At the bottom of a wastegate actuator one part has three jobs: it carries the spring, guides the rod and stops the piston. Heights are from the inside of the can's floor.

- Can: 44 mm bore, with a 2 mm radius at the floor.
- Two stud heads stand on the floor, 9.6 mm across and 1.35 mm high, 15 mm either side of the axis.
- Spring: 29 mm outside, 2.8 mm wire. Its upper end is at 38 mm, and it must be 35 mm long there.
- Piston: a skirt 33 mm inside and 35 mm outside, its end 14.7 mm up. It must be stopped after 11.7 mm.
- Rod: 6 mm, sliding through the middle and swinging 1 degree each way.

Up to about 300 N presses on the part. It runs dry, at up to 200 C. 20,000 a year.

Spring length and piston stop both ask for a face 3 mm above the floor, so one flat flange serves both. The part is sintered bronze: the rod slides on it dry, and at this volume pressing gives the whole shape without machining.

The flange is 39.6 mm across, which clears the can's corner radius and reaches past the skirt. A boss 22.6 mm across rises to 6 mm and centres the spring with 0.4 mm to spare all round.

Under the flange one straight slot, 10.4 mm wide and 1.5 mm deep, passes over both stud heads. Its sides lean 10 degrees so that the punch draws out, and 1.5 mm of flange remains above it. The slot also shortens the rod's guide to 4.5 mm. With a 6.4 mm bore the rod can tilt 5 degrees, so its 1 degree swing never binds.

The part in CadQuery (millimetres):

```python
"""Spring seat."""

from math import radians, tan
import cadquery as cq

CAN_R = 23
SEAT_T = 3

SEAT_R, GUIDE_R, GUIDE_L, GUIDE_BORE = 19.8, 11.3, 6, 6.4  # the rod can tilt 5 degrees in it
SEAT_SLOT = (10.4, 1.5, 10)  # over the studs' heads: width, depth, draft


def stud_slot():
    wide, deep, draft = SEAT_SLOT
    top = wide / 2 - deep * tan(radians(draft))
    return (
        cq.Workplane("XZ")
        .polyline([(-wide / 2, 0), (wide / 2, 0), (top, deep), (-top, deep)])
        .close()
        .extrude(CAN_R, both=True)
    )


result = (
    cq.Workplane("XY")
    .circle(SEAT_R)
    .extrude(SEAT_T)
    .faces(">Z")
    .workplane()
    .circle(GUIDE_R)
    .extrude(GUIDE_L - SEAT_T)
    .faces(">Z")
    .workplane()
    .hole(GUIDE_BORE)
    .cut(stud_slot())
)
```
